A round robot of 3.4 kg finds furniture by touching it, at 0.3 m/s. The part that touches must slide back 4 mm, press one of two switches and return by springs.

Datum: the robot's centre on the floor, nose toward −y.

- Guides: two 5.8 mm pins at (±36, −124), standing on shoulders at z = 69.15, under a deck at z = 71.8.
- Edge of the deck and of the lid on it: radius 146, up to z = 76, not to be touched.
- Chassis edge: radius 152.4 at z = 20 to 22, not to be touched.
- The fixed rear wall begins at y = 11 at its top and, by its draft, at y = 10.4 at its foot.
- Switch levers and springs bear on the inside, near the nose, at z = 25 to 38.
- Sensor panes, bonded in: 49.7 × 28.7 mm at the nose, centred at z = 46; 38.7 × 22.7 mm at 81 degrees to each side, z = 44.
- The robot passes between legs 360 mm apart.
- 100,000 a year.

A hit brings 0.5 × 3.4 × 0.3² = 0.15 J, thousands of times over, so I choose PC-ABS for its toughness.

The bumper is a half ring of 160 mm outer radius with a wall of about 2.1 mm, thicker at its foot. Inside, at the chassis edge, its radius is 156.7 mm; after 4 mm of travel 0.3 mm remains. Above the ledge its rim has an inner radius of 150.2 mm, so 150.2 − 4 − 146 = 0.2 mm remains to the edge of the deck and lid. It ends at y = 4 at the top and, by its draft, at y = 4.6 at the foot, so 3 mm stay free to the rear wall at the top and 1.8 mm at the foot when it is pushed in.

A 2.2 mm ledge runs inward between the shoulders and the deck, with 0.15 mm of play below and 0.3 mm above. Two slots in it, 9.9 mm long on 5.8 mm pins, guide the travel and stop it at both ends.

It is injection moulded. The wall leans inward toward the top, so a conical core leaves from below, and a slide forms each of the three windows.

The part in CadQuery (millimetres):

```python
"""Bumper."""

import math
import cadquery as cq

DRAFT = 0.6
SHUT_OFF = 3.5  # degrees, where the halves of a mould shut on each other
LEAN = math.tan(math.radians(SHUT_OFF))
ROOT_COVE = 0.6
BODY_R = 160
DECK_TOP = 74
RIM_TOP = 76.5
SKIRT_Z = 19
RIM_R = 150.3
SKIRT_CONE_R = 156.9
BUMPER_END = 4
BUMPER_TRAVEL = 4
LEDGE_Z, LEDGE_TOP = 69.3, 71.5
WINDOWS = {"front": (0, 50, 29, 46), "side": (81, 39, 23, 44)}  # bearing from the nose, width, height, level
GUIDE_PILLARS = [(36, -124), (-36, -124)]


def spun(*corners):
    """The solid of a profile (radius, z) turned about z."""
    return cq.Workplane("YZ").polyline(corners).close().revolve(360, (0, 0, 0), (0, 1, 0))


def end_wedges(y, way):
    """Feature: a wedge inside each end of the side wall, which lies toward way from y"""
    top = DECK_TOP + 0.5
    ring = spun((SKIRT_CONE_R, SKIRT_Z), (SKIRT_CONE_R - 1, top), (SKIRT_CONE_R - (top - SKIRT_Z) * LEAN, top))
    face, back = y + way * 1.4, y - way * 3
    drift = -way * (top - SKIRT_Z) * math.tan(math.radians(DRAFT))
    slab = (
        cq.Workplane("YZ")
        .polyline([(face, top), (back, top), (back, SKIRT_Z), (face + drift, SKIRT_Z)])
        .close()
        .extrude(170, both=True)
    )
    return ring.intersect(slab)


def window_opening(kind):
    """The front window is cored along y, the side windows along x."""
    bearing, width, height, level = WINDOWS[kind]
    if bearing:
        y = -155.8 * math.cos(math.radians(bearing))
        face = cq.Sketch().rect(width + 0.5, height + 0.4).vertices().fillet(5.2)
        return cq.Workplane("YZ", origin=(-184, y, level)).placeSketch(face).extrude(184 - 146, taper=DRAFT)
    face = cq.Sketch().rect(height + 0.4, width + 0.5).vertices().fillet(5.2)
    return cq.Workplane("ZX", origin=(0, -184, level)).placeSketch(face).extrude(184 - 150, taper=DRAFT)


# the side wall and raised rim, with the ledge inside
bumper = spun(
    (BODY_R - 0.4, SKIRT_Z),
    (BODY_R, SKIRT_Z + 0.4),
    (BODY_R - 0.1, 23),
    (158.8, 23.6),
    (157.6, 69),
    (156.2, RIM_TOP),
    (RIM_R, RIM_TOP),
    (RIM_R - 0.1, LEDGE_TOP),
    (140, LEDGE_TOP),
    (140, LEDGE_Z),
    (RIM_R + 1.9, LEDGE_Z),
    (RIM_R + 2, DECK_TOP + 0.3),
    (154.4, DECK_TOP + 0.3),
    (155.4, 69),
    (156.8, SKIRT_Z),
)
for edge_r, radius in [(BODY_R - 0.1, 0.8), (156.2, 1.2), (RIM_R, 0.6), (RIM_R + 2, ROOT_COVE), (154.4, ROOT_COVE)]:
    bumper = bumper.edges("%CIRCLE").filter(lambda e: abs(e.radius() - edge_r) < 0.01).fillet(radius)

bumper = bumper.union(end_wedges(BUMPER_END, -1))

# the ends, drafted from the top
cut_top = RIM_TOP + 1
rear = (
    cq.Workplane("YZ")
    .polyline([
        (BUMPER_END, cut_top),
        (170, cut_top),
        (170, 0),
        (BUMPER_END + cut_top * math.tan(math.radians(DRAFT)), 0),
    ])
    .close()
    .extrude(170, both=True)
)
bumper = bumper.cut(rear)

# the ledge that runs under the deck, with two slotted ears
ledge = cq.Workplane("XY", origin=(0, 0, LEDGE_Z))
thickness = LEDGE_TOP - LEDGE_Z
ears = (
    ledge.pushPoints([(x, (y + 6.5 - 141) / 2) for x, y in GUIDE_PILLARS])
    .rect(13, GUIDE_PILLARS[0][1] + 6.5 + 141)
    .extrude(thickness)
    .edges("|Z")
    .fillet(4)
)
slots = (
    ledge.pushPoints([(x, y - BUMPER_TRAVEL / 2) for x, y in GUIDE_PILLARS])
    .rect(6.2, 5.9 + BUMPER_TRAVEL)
    .extrude(thickness)
    .edges("|Z")
    .fillet(2.9)
)
bumper = bumper.cut(ledge.center(0, 6).circle(296 / 2).extrude(thickness)).union(ears).cut(slots)

side_window = window_opening("side")
bumper = bumper.cut(window_opening("front")).cut(side_window).cut(side_window.mirror("YZ"))

result = bumper
```
